A pallet pushed up beside a robot cell must stop at a known distance, and this part gives it the face to stop against. It bolts to two pads on the cell's frame, each 80 x 22 mm with two M6 threads 52 mm apart. The pads' middles are 262 mm either side of the part's middle and 195 mm above the floor. The pallet is 144 mm high, and its side has to stop 137 mm out from the pads' faces. A levelling foot stands in between: its bracket is 80 mm wide, centred 175 mm to one side of the middle, and reaches 47 mm out; its knob reaches 56 mm out. The foot is on the left on one side of the cell and on the right on the other. A stop tab is welded to one end of the pallet face, left or right. A pallet truck may push with 1000 N. 200 a year.

I fold one 4 mm sheet into a step: a 26 mm tab up against the pads, a shelf at 180 mm, and an 80 mm wall down to 100 mm. The wall meets the top 44 mm of the pallet. The part is 610 long, which leaves material beyond the outer screws.

The foot decides the middle. A window 436 mm long, reaching 77 mm out, clears bracket and knob. It is symmetrical, so one part serves both sides of the cell. What remains are two arms, each 87 mm wide, and a 60 mm strip behind the wall.

The pallet pushes about 62 mm below the pads' lower edges. There the tab, 87 mm wide at each pad, bends with 1000 x 62 / 464 = 134 MPa. Trucks also hit harder than planned, so I choose S355 over plain mild steel. Laser cutting and two bends need no special tool, and the cut edges are broken for hands and shins.

The part in build123d (millimetres):

```python
"""Pallet guide. Its middle lies on x = 0, the pads' faces on y = 0, and the shelf's top on z = 0, which is 180 above the floor."""

from collections import defaultdict
from dataclasses import dataclass
from build123d import *

PITCH = {3: 0.5, 4: 0.7, 5: 0.8, 6: 1.0, 8: 1.25, 10: 1.5, 16: 2.0, 25: 1.5}  # M25 is the fine thread of glands
TAP_DRILL = {3: 2.5, 4: 3.3, 5: 4.2, 6: 5.0, 8: 6.8, 16: 14.0, 25: 23.5}
CLEARANCE = {3: 3.4, 4: 4.5, 5: 5.5, 6: 6.6, 8: 9.0, 10: 11.0, 16: 17.5}
SUNK_HEAD = 2.24  # ISO 10642, times the thread
SUNK_BY = 0.2  # a countersunk head lies this far under the face
POINT = 0.3  # height of a drill's point, times its diameter
EDGE_BREAK = 0.3  # where a hand meets a piece that isn't tumbled: blanks and tube ends are brushed, turned rims chamfered
GUIDE_L = 610
GUIDE_W = 137
GUIDE_H = 80
GUIDE_T = 4
GUIDE_WINDOW, GUIDE_TAB, GUIDE_SCREW_UP = (436, 77), 26, 15
GUIDE_PAD, GUIDE_PAD_X, GUIDE_SCREW_PITCH = (80, 8, 22), 262, 52
Y = Vector(0, 1, 0)
Z = Vector(0, 0, 1)


@dataclass(frozen=True)
class Holes:
    """Like holes: "plain", "tapped", "reamed", "sunk" for a countersunk screw or "wood" for a wood screw. Each spot is a mouth and the way in; d is the screw's size for "tapped", "sunk" and "wood", and the hole's own diameter for "plain" and "reamed"."""

    kind: str
    d: float
    depth: float
    spots: list
    blind: bool = False

    @property
    def drill(self):
        return TAP_DRILL[self.d] if self.kind == "tapped" else CLEARANCE[self.d] if self.head else self.d

    @property
    def drilled(self):  # depth of the drill's full diameter
        return self.depth + self.blind * (1.6 * PITCH[self.d] if self.kind == "tapped" else 0)

    @property
    def head(self):
        return {"sunk": SUNK_HEAD * self.d + 2 * SUNK_BY, "wood": 2 * self.d}.get(self.kind, 0)


def spots(points, way):
    return [(Vector(p), way) for p in points]


def grid(xs, ys, zs):
    return [Vector(x, y, z) for x in xs for y in ys for z in zs]


def both(size):
    return -size, size


def mouth(at, way):
    """The place of a screw that goes in at this mouth."""
    return Location(Plane(origin=at, z_dir=-way))


def drill(*patterns):
    """Cuts the holes out of the part that is being built."""
    for h in patterns:
        r = h.drill / 2
        side = [(h.head / 2, 0), (r, r - h.head / 2)] if h.head else [(h.d / 2, 0)]
        side += [(r if h.head else h.d / 2, -h.depth)]
        if h.drilled > h.depth:
            side += [(r, -h.depth), (r, -h.drilled)]
        tool = spun([(0, 0), *side, (0, -h.drilled - h.blind * POINT * h.drill)])
        with Locations(*[mouth(at, way) for at, way in h.spots]):
            add(tool, mode=Mode.SUBTRACT)


def outline(points, plane=Plane.XY):
    """A sketch of corners (u, v), or (u, v, radius) where they are rounded."""
    with BuildSketch(plane) as sketch:
        turn = sum(a[0] * b[1] - a[1] * b[0] for a, b in zip(points, [*points[1:], points[0]]))
        Polygon(*[p[:2] for p in (points if turn > 0 else points[::-1])], align=None)
        for u, v, r in (p for p in points if len(p) > 2):
            fillet(sketch.vertices().sort_by_distance((u, v, 0))[0], r)
    return sketch.sketch


def spun(profile):
    """A turned body from its half section (radius, z)."""
    with BuildPart() as body:
        revolve(outline(profile, Plane.XZ), Axis.Z)
    return body.part


def left_of(a, b):
    return Z.cross(Vector(b) - Vector(a)).normalized()


def shifted(a, b, c, before, after):
    """The corner b, once the sides a-b and b-c have moved to their left."""
    m, n = left_of(a, b), left_of(b, c)
    turn = m.X * n.Y - m.Y * n.X
    return b[0] + (before * n.Y - after * m.Y) / turn, b[1] + (after * m.X - before * n.X) / turn


def folded(path, t, r, plane):
    """Section of a sheet that is folded along the path, with its thickness on the left and r inside each bend."""
    near, far = [path[0]], [tuple(Vector(path[0]) + left_of(*path[:2]) * t)[:2]]
    for a, b, c in zip(path, path[1:], path[2:]):
        leftward = left_of(a, b).cross(left_of(b, c)).Z > 0
        near.append((*b, r + t * leftward))
        far.append((*shifted(a, b, c, t, t), r + t * (not leftward)))
    return outline([*near, path[-1], tuple(Vector(path[-1]) + left_of(*path[-2:]) * t)[:2], *far[::-1]], plane)


def break_edges(part, t, by, least=0):
    """Breaks the cut edges of the sheet or tube that is being built, on both faces of its wall t. Edges shorter than least are left."""
    if not by:
        return
    sides = defaultdict(list)
    for face in part.faces():
        for edge in face.edges():
            sides[edge].append(face.normal_at(edge @ 0.5))
    square = [edge for edge, normals in sides.items() if abs(normals[0].dot(normals[-1])) < 0.1]
    chamfer([edge for edge in square if abs(edge.length - t) > 0.01 and edge.length > least], by)


def guide_pad_holes():
    return Holes("tapped", 6, GUIDE_PAD[1], spots(grid(both(GUIDE_SCREW_PITCH / 2), [0], [0]), -Y))


def guide_holes():
    return Holes("plain", CLEARANCE[6], GUIDE_T, [(at + Vector(x, GUIDE_T, GUIDE_SCREW_UP), way) for x in both(GUIDE_PAD_X) for at, way in guide_pad_holes().spots])


broken = EDGE_BREAK

with BuildPart() as guide:
    extrude(folded([(GUIDE_W, -GUIDE_H), (GUIDE_W, 0), (GUIDE_T, 0), (GUIDE_T, GUIDE_TAB)], GUIDE_T, GUIDE_T, Plane.YZ), GUIDE_L / 2, both=True)
    with BuildSketch():
        RectangleRounded(GUIDE_WINDOW[0], 2 * GUIDE_WINDOW[1], 18)
    extrude(amount=GUIDE_TAB, both=True, mode=Mode.SUBTRACT)
    break_edges(guide, GUIDE_T, broken)
    drill(guide_holes())

result = guide.part
```
